- Sets the height of a dicing saw's iron base, which stands on three rubber mounts. One piece goes under each mount.
- Mounts: 70 in diameter, 40 high when free, with an M12 thread in the foot. Two have 400 N/mm and one 670 N/mm. Together they carry 284 kg, placed so that all three sink alike.
- Below: a painted steel tube 50.8 wide. An M12 screw comes up through it into the mount.
- The base's underside must stand 40 above the tube when loaded. The spindle on it passes through a wall that doesn't ride on the mounts, in a shutter with 3 of float each way.
- Nearest neighbour: a cable tray, 43 from the screw's axis.
- Indoors, under a room with running water.
- 600 a year.

Loaded, the mounts sink 284 × 9.81 / (400 + 400 + 670) = 1.9 mm. Left alone, that would use up 1.9 of the shutter's 3 mm of downward float. A plate 1.9 thick under each mount gives the height back, and since all three sink alike, one thickness serves them all.

It is laser-cut from 304 sheet and left bare. Stainless needs no coating under a wet room, and a coat would add its own thickness to a part whose only job is its thickness.

The outline is 70 square with corners of 10, so the mount's whole foot rests on it, and it stays 8 clear of the cable tray. The hole of 13.5 passes the M12 screw freely. Strength doesn't govern: the stiffest mount presses with 670 × 1.9 = 1,270 N on a flat plate.

The model, in OpenSCAD:

```openscad
// Mount shim.

$fn = 96;

eps = 0.01;

mount_d = 70;
mount_sink = 1.9;
corner_r = 10;
clearance_d = 13.5;  // M12

module rounded_square(size, r) {
    offset(r) offset(delta = -r) square(size, center = true);
}

difference() {
    linear_extrude(mount_sink) rounded_square(mount_d, corner_r);
    translate([0, 0, -eps]) cylinder(d = clearance_d, h = mount_sink + 2 * eps);
}
```
